The battery of our game ball hangs under a plate on two straps and must not creep sideways when the ball is hit. Please design what goes between plate and battery.

Take the plate's centre as datum, x along the battery. The battery's top is 72 × 35 mm with 3 mm rounded edges. The plate's underside is open ribs, 1.8 mm wide, at x = ±9.5 and ±31 and at y = ±4.6. The straps are 16 mm wide and 1.2 mm thick, centred at x = ±20. They come down through slots whose inner edges are at y = ±7.2, then run outward between plate and battery.

When the ball lands upside down, the battery presses with about 95 N. Packs are changed many times a day, outdoors. We build 1,000 balls a year, with one of these in each.

Grip and outdoor use call for EPDM rubber. A flat shape can be die-cut, with an adhesive face toward the plate so that it stays put when packs are changed.

The straps give the outline. A 12 mm wide spine runs between the slots, 1.2 mm clear of them, and three cross bars reach out beside the straps. The gaps between the bars are 18 mm, 1 mm wider than the strap on each side. At 2 mm thick, the pad leaves the 1.2 mm straps free between plate and battery, so the battery rests on rubber.

Overall it is 70 × 29 mm. The 29 mm is the flat width between the battery's rounded long edges. Spine and cross bars lie over the plate's ribs. There the 95 N spreads over roughly 430 mm², about 0.2 MPa, which is light for rubber. Corners are rounded to 1.5 mm.

The part in CadQuery (millimetres):

```python
"""Battery pad."""

import cadquery as cq

PAD_CORNER = 1.5
BATTERY, BATTERY_EDGE, GRIP_T, GRIP_SPINE = (72, 35, 28), 3, 2, 12
STRAP_X = 20
STRAP_W = 16


def grip_outline():
    """A spine with three cross bars; the straps pass between them."""
    inner, outer, end, wide, spine = STRAP_X - STRAP_W / 2 - 1, STRAP_X + STRAP_W / 2 + 1, BATTERY[0] / 2 - 1, BATTERY[1] / 2 - BATTERY_EDGE, GRIP_SPINE / 2
    quarter = [(end, wide), (outer, wide), (outer, spine), (inner, spine), (inner, wide)]
    half = quarter + [(-x, y) for x, y in quarter[::-1]]
    return half + [(-x, -y) for x, y in half]


grip = (
    cq.Workplane("XY")
    .polyline(grip_outline())
    .close()
    .extrude(GRIP_T)
    .edges("|Z")
    .fillet(PAD_CORNER)
)

result = grip
```
